- Stops a shaft from moving lengthwise in a small gearbox. Three per gearbox, 9,000 a year.
- Shaft: plain, 7.995 mm, soft stainless steel, without shoulder, groove or flat at this place.
- Datum: the collar's inner face. It presses on a loose ring, 10 mm across and 0.5 thick, which rests on a bearing's inner ring. End play is set to hundredths of a millimetre at assembly, so the collar must lock anywhere along the shaft.
- Outward from the datum, the shortest shaft runs on for 29.7 mm, of which the customer needs 20 free.
- It turns with the shaft at up to 500 rpm, and must stay within 12 mm of the axis. The host machine has a guard.
- Thrust: up to 20 N from the gears at stall, or 10 N of preload.
- Indoors, dry. It can be seen.

A clip would sit wherever its groove was cut, and here the end play is set to hundredths at assembly. Set screws lock anywhere, so I use two M4 cup point screws at 90 degrees.

They decide the size. A 14 mm outside over an 8 mm bore leaves a 3 mm wall, about four threads. The screw's tapered point fills the innermost 1 mm and the countersink takes up to 0.4 mm, so two to three of them carry. The 7.5 mm width surrounds the screws with metal and leaves 22 mm of the shortest shaft free. A 4 mm long screw stands 1 mm proud, 8 mm from the axis, which the room and the guard allow.

The thrust is only 20 N; the screws load the metal far more. Tightened to 0.8 N m, each presses with about 1 kN (0.8 / (0.2 x 0.004)), and its threads in 6061-T6 aluminium strip at about 3 kN. So aluminium is enough, but 0.8 N m is the limit: the 2 N m or so that is usual in steel would come too close to stripping. Indoors it needs no coating. I turn it from bar: face, bore and outside come from one chucking, so the face runs square to the bore and presses evenly on the ring. The outer edges have 0.3 mm chamfers, and the screw holes are countersunk to 4.8 mm.

The model, in build123d:

```python
"""Collar."""

from build123d import *

BORE = 8
SCREW_D = 4
SCREW_ANGLES = (0, 90)
COLLAR_D, COLLAR_W, COLLAR_CHAMFER, COLLAR_SINK = 14, 7.5, 0.3, 4.8


def screw_places(radius, z):
    """Where the collar's two set screws cross this radius, with z pointing away from the shaft."""
    return [Rotation(0, 0, angle) * Location((radius, 0, z), (0, 90, 0)) for angle in SCREW_ANGLES]


with BuildPart() as collar:
    with BuildSketch():
        Circle(COLLAR_D / 2)
    extrude(amount=COLLAR_W)
    chamfer(collar.edges().filter_by(GeomType.CIRCLE), COLLAR_CHAMFER)
    Hole(BORE / 2)
    with Locations(screw_places(COLLAR_D / 2, COLLAR_W / 2)):
        CounterSinkHole(SCREW_D / 2, COLLAR_SINK / 2, COLLAR_D / 2, 90)

result = collar.part
```
